At each end of a servo motor's rotor a part is needed that takes balancing putty and gives the glass wrap over the magnets something to end on, 1,600 a year in all. It sits on a ground steel shaft seat of 28.05 mm against the end of a steel core 48 mm across, whose magnets reach a diameter of 55 mm, and it turns at 4,200 rpm at up to 120 °C inside a stator bore of 57 mm. The seat leaves 5 mm for it beyond the core, and it must not draw flux from the magnets beside it.

Steel would short the magnets' flux at their ends, so the plate is aluminium 6061-T6, turned and bored from bar.

The outside is 55 mm, level with the magnets, so the wrap runs on over it without a step. It fills the 5 mm of seat. Chamfers of 0.5 mm ease the wrap's edge and the start on the shaft.

The bore is 28.00 mm on the 28.05 seat and goes on warm. Over a rise of 100 K aluminium opens about 0.032 mm more than the steel, which leaves 0.018 mm of grip.

Twelve 4 mm holes on a 44 mm circle take the putty, so a correction is never more than 15° from a hole. They go right through, which is simple to drill. The core behind them reaches to the same 24 mm radius as their outer edges and closes them.

The part in OpenSCAD (millimetres):

```openscad
// Balance plate.

$fn = 192;

lead = 0.5;  // chamfer of the rim and the bore, on both faces
core_bore = 28;
magnet_d = 55;

// the holes take the balancing putty
plate_t = 5;
plate_holes = 12;
plate_hole_d = 4;
plate_circle = 44;

eps = 0.01;

module ring() {
    ri = core_bore / 2;
    ro = magnet_d / 2;
    rotate_extrude()
        polygon([
            [ri + lead, 0],
            [ro - lead, 0],
            [ro, lead],
            [ro, plate_t - lead],
            [ro - lead, plate_t],
            [ri + lead, plate_t],
            [ri, plate_t - lead],
            [ri, lead]
        ]);
}

module plate() {
    difference() {
        ring();
        for (i = [0 : plate_holes - 1])
            rotate([0, 0, i * 360 / plate_holes])
                translate([plate_circle / 2, 0, -eps])
                    cylinder(d = plate_hole_d, h = plate_t + 2 * eps);
    }
}

plate();
```
